This part weighs down a reach truck's nose and ties its drive deck to the floor plate, stacked on each side of the steered wheel.

Datum: the truck's centre line (x) and the bumper's front (y), in mm.

- Height between floor plate and deck: 250.
- Inside, a cylinder reaches x = 217, and its pin x = 236 up to y = 124.
- The skirt's inner face is at x = 382. Its front corner has a radius of 60 about (322, 170), and the wall then runs forward to the centre at 14.4°.
- From y = 316 rearward the side plate's inner face is at x = 350. The rear bulkhead's face is at y = 493.
- Sensor leads rise at x = 349 to 358, y = 225 to 245.
- The wheel pushes the deck up from below. The deck passes on up to 16.2 kN of this load, shared by both sides.
- As heavy as the room allows.
- 2,000 a year: five layers a side.

Weight is the purpose, so I fill the room with solid steel. Five layers of 50 mm plate make up the 250 mm exactly. The outline is plasma-cut from S235, which welds to the floor, the deck and the next layer. The same plate turned over serves the other side.

The inner edge at x = 228 passes the cylinder with 11 mm, and the front corner is cut back to x = 245 for its pin. The outer edge at 372 stays 10 inside the skirt, and its front follows the skirt's corner. Behind y = 310 the plate narrows to 350 to lie inside the side plate, and it runs back to the bulkhead, where it is welded. A notch 28 deep and 62 long lets the sensor leads rise.

The area is about 48,200 mm², so one plate weighs 48,200 × 50 × 7.85e-6 = 18.9 kg and ten weigh 189. As the wheel pushes the deck up, the stack is pulled, and its welds carry up to 8.1 kN a side. The layers' edges lie flush, so each seam between them is first ground to a groove. With 100 mm of weld 4 deep, a seam sees 8,100 / (100 × 4) = 20 MPa, which is little for S235.

The model, in CadQuery:

```python
"""Pedestal plate."""

import cadquery as cq

HEAVY = 50
SIDE_X = 350
BULKHEAD_Y = 316
REAR_Y = 493
SKIRT_X = 388
BALLAST_X = (228, 340)

x0, wide = BALLAST_X[0], SKIRT_X - 16

# (x, y) or (x, y, corner radius)
points = [(x0, 130, 5), (x0 + 17, 130, 5), (x0 + 17, 96, 5), (332, 118), (wide, 158), (wide, 200, 5), (344, 200, 6), (344, 262, 6), (wide, 262, 5), (wide, BULKHEAD_Y - 6, 5),
          (SIDE_X, BULKHEAD_Y - 6, 5), (SIDE_X, REAR_Y), (x0, REAR_Y)]

part = cq.Workplane("XY").polyline([p[:2] for p in points]).close().extrude(HEAVY)

for radius in (5, 6):
    corners = [p[:2] for p in points if p[2:] == (radius,)]
    part = (
        part.edges("|Z")
        .filter(lambda e: (round(e.Center().x, 3), round(e.Center().y, 3)) in corners)
        .fillet(radius)
    )

result = part
```
